A spring presses a mobile robot's drive wheel to the floor through a swinging steel arm. This part carries the spring's lower end on the arm.

- Datum: the spring's axis. The arm's vertical face, from which the part stands out, is 35 mm to one side.
- Spring: 36 mm outside diameter, 4.5 mm wire, up to 640 N.
- A fixed post, 14 mm in diameter, stands on the base plate and passes up through the part. Its 24 mm shoulder is 15.5 mm above the spring's lower end and stops the arm there.
- At rest, the spring's lower end is 24 mm above the base plate. The arm moves 15 mm up and down here and tilts by 2°. On the way down, the part's far edge lands on the base plate and stops the arm, with about 1.6 kN if the castor at the arm's other end alone carries the corner.
- If the wheel alone carries its corner of the robot, the shoulder and the spring together press with about 3.2 kN.
- The drive wheel's tread passes 40 mm from the axis, along the arm.
- 400 a year.

Height sets the thickness: 24 mm less 15 mm of swing leaves 9 mm. An 8 mm plate keeps 1 mm at the axis, and as the arm tilts, its far edge comes down to the base plate, which is the arm's lower stop.

The stop load then sets the width. At the weld, 3,200 N × 35 mm on a section of 50 x 8 mm gives 210 MPa. That is just under the 235 MPa yield of S235, so it is accepted only for a rare bump. The spring alone gives 42 MPa. The lower stop asks less than the shoulder: even at the outer end of the straight edge, 52 mm from the arm, 1,600 N gives 156 MPa.

The 50 mm width also leaves 7 mm beside the coil and stays 15 mm from the tread. An 18 mm hole clears the 14 mm post as the arm tilts, yet still catches its 24 mm shoulder. The free corners have an 8 mm radius. It is a flat laser-cut piece with nothing to machine.

The part in CadQuery (millimetres):

```python
"""Spring seat."""

import cadquery as cq

ROCKER_Y = 423
ROCKER_T = 12
SPRING_AT = (-115, 470)
SEAT_T = 8

foot = ROCKER_Y + ROCKER_T - SPRING_AT[1]

seat = (
    cq.Workplane("XY")
    .polyline([(-25, foot), (25, foot), (25, 25), (-25, 25)])
    .close()
    .extrude(SEAT_T)
    .edges("|Z and >Y")
    .fillet(8)
    .faces(">Z")
    .workplane(origin=(0, 0, 0))
    .hole(2 * 9)
)

result = seat
```
